This part carries the electronics in our drone's hull and stiffens its 1 mm aluminium belly. Datum: the hull's axis, y to the nose. The belly is flat inside to 156 mm radius. Outside, a 2 mm aluminium doubler is bonded on at each of the four leg fittings and reaches up the hull's curved wall. M4 screws pass for the legs (±49 and ±71, ±130), camera posts (±55, −38 and 72), battery tray (±108, ±86) and socket panel (±88, −116; 0, −146). M3 fixings, 8 mm up, are needed for the main board (±46.8, ±27) and 26.5 mm to either side in x of the units at (±104, ±24), (98, −58), (0, −74) and (0, 108). Keep open 6.5 mm at (±92, −88), 12.5 mm at (0, 73) and (−118, 56), and 19 mm at (−104, −24). A one-sided landing pushes 1.5 kN up at one leg fitting and pulls 1.1 kN down at the other. 150 a year.

The belly alone is too soft for the legs' 1.5 kN, so the deck works with it. It is a disc of 1.2 mm 5052, 310 mm across, bonded down flat. Skin and deck then make 2.2 mm of sheet, about ten times as stiff in bending as the 1 mm skin. The legs need the doublers as well: the deck ends 7 mm beyond their outer screws, and there the doubler makes the sheet 4.2 mm thick and takes the load on into the curved wall.

All the M4 screws clamp through both sheets by 4.5 mm holes. The main board and the units stand on clinched 8 mm standoffs, eighteen of them, in 4.2 mm holes. They need no nuts underneath, where the glue is.

Laser cutting gives every hole in one pass and needs no tool at 150 a year. It also makes the windows cheap: one of 64 mm under the main board, 44 and 28 mm towards nose and tail, and three of 34 mm under side units. They save about 26 g. None lies between a post and the legs, where the load runs.

The part in build123d (millimetres):

```python
"""Deck."""

import math
from build123d import *

M4_CLEAR = 4.5
LEG_Y = 130
LEG_SOCKET_X = 60
LEG_SCREW_PITCH = 22
DECK_R, DECK_T = 155, 1.2  # bonded to the belly
DECK_WINDOWS = [(64, [(0, 14)]), (44, [(0, 130)]), (34, [(-104, 24), (104, 24), (104, -24)]), (28, [(0, -112)])]  # none between a post and the legs
CLINCH_HOLE = 4.2
BOARD_SCREW_R = 54
UNIT_EAR = 26.5
REGULATOR_AT, RECEIVER_AT, RANGER_AT, RADIO_AT = [(104, 24), (104, -24)], (-104, 24), (-104, -24), (98, -58)
RANGER_LENS = 18
SENSOR_AT = (0, -74)
PILOT_Y = 108
TRAY_POSTS = (216, 172)
PANEL_POSTS = [(-88, -116), (88, -116), (0, -146)]
BUTTON_AT, BUTTON_D = (-118, 56), 12
WHIP_AT = (92, -88)
GIMBAL_Y = 45
PAN_BACK = 28
PAN_Y = GIMBAL_Y - PAN_BACK
MOUNT_PITCH = 110
PORT_AT = (0, 73)
PORT_D = 12


def corners(x, y, centre=(0, 0)):
    return [(centre[0] + i * x / 2, centre[1] + j * y / 2) for j in (-1, 1) for i in (-1, 1)]


def ring(d, count=4, start=45):
    return [(d / 2 * math.cos(a), d / 2 * math.sin(a)) for a in (math.radians(start + 360 * k / count) for k in range(count))]


def ears(at):
    return [(at[0] - UNIT_EAR, at[1]), (at[0] + UNIT_EAR, at[1])]


LEG_SOCKETS = corners(2 * LEG_SOCKET_X, 2 * LEG_Y)
LEG_SCREWS = [(x + side * LEG_SCREW_PITCH / 2, y) for x, y in LEG_SOCKETS for side in (-1, 1)]
MOUNT_POSTS = corners(MOUNT_PITCH, MOUNT_PITCH, (0, PAN_Y))
POSTS_INSIDE = corners(*TRAY_POSTS) + PANEL_POSTS
WHIPS = [WHIP_AT, (-WHIP_AT[0], WHIP_AT[1])]
BELLY_HOLES = [(M4_CLEAR, LEG_SCREWS + MOUNT_POSTS + POSTS_INSIDE), (6.5, WHIPS), (PORT_D + 0.5, [PORT_AT]), (RANGER_LENS + 1, [RANGER_AT]), (BUTTON_D + 0.5, [BUTTON_AT])]
BOARD_SCREWS = [p for p in ring(2 * BOARD_SCREW_R, 6, 30) if abs(p[0]) > 1]
UNIT_SCREWS = [p for at in (*REGULATOR_AT, RECEIVER_AT, RANGER_AT, RADIO_AT, SENSOR_AT) for p in ears(at)]
PILOT_SCREWS = ears((0, PILOT_Y))
STANDOFFS = BOARD_SCREWS + UNIT_SCREWS + PILOT_SCREWS


def deck_outline():
    with BuildSketch(mode=Mode.PRIVATE) as outline:
        Circle(DECK_R)
        for d, places in BELLY_HOLES + DECK_WINDOWS:
            with Locations(*places):
                Circle(d / 2, mode=Mode.SUBTRACT)
    return outline.sketch


with BuildPart() as part:
    extrude(deck_outline(), DECK_T)
    with Locations(*STANDOFFS):
        Hole(CLINCH_HOLE / 2)

result = part.part
```
